A lathe's coolant tank bulges out at the front, to make room for the tail of a chip conveyor. The bulge is a steel sheet bent to a half-round and open at both sides. This part closes one side.

- Datum: the tank's front plate and the underside of its floor.
- Outside of the bent sheet: it leaves the front plate level with the datum, runs 10 forward, turns upward round a radius of 78, and comes back to the plate 156 higher.
- The sheet is 3 mm thick and 770 long. The opening in the front plate is just as wide, and has steel beside it.
- Coolant may stand 130 deep. No leaks are allowed in years of use.
- The conveyor's belt, 702 wide, runs inside and must stay clear at both sides.
- The tank is pushed in and out over the workshop floor.
- Yearly number: 120.

Water-tightness matters here, not strength: 130 mm of coolant presses with only 1.3 kPa, or 14 N over the whole plate at most. So the shape serves the weld.

The end is a flat D, 88 deep and 156 high, with its round front at a radius of 78 like the outside of the bent sheet. It lies against that sheet's edge from outside. This leaves the 770 between the two ends free for the belt, and the seam can be welded from outside, where it is easy to reach and to check. Its straight rear edge meets the tank's front plate just beside the opening, on solid steel.

I cut it by laser from S235, 3 thick. That matches the bent sheet, so both edges take the same heat in welding and neither burns through first.

CAD program (OpenSCAD, mm):

```openscad
// Tank nose end.
// The tank's front plate is at y = 190 and the underside of its floor at z = 8;
// y runs to the rear, z up, and x = 0 is the middle of the plate's thickness.

$fn = 180;

T_FRAME = 3;
TANK_Y = [190, 2330];
TANK_Z = [8, 185];
NOSE_LENGTH = 88;
NOSE_R = 78;

// The nose's outline (y, z): a half round with a short straight run to the tank.
NOSE_PAN = concat(
    [for (a = [90 : 360 / $fn : 270])
        [TANK_Y[0] - NOSE_LENGTH + NOSE_R + NOSE_R * cos(a),
         TANK_Z[0] + NOSE_R + NOSE_R * sin(a)]],
    [[TANK_Y[0], TANK_Z[0]],
     [TANK_Y[0], TANK_Z[0] + 2 * NOSE_R]]
);

module side_view(points, thickness) {
    rotate([90, 0, 90])
        linear_extrude(height = thickness, center = true)
            polygon(points);
}

side_view(NOSE_PAN, T_FRAME);
```
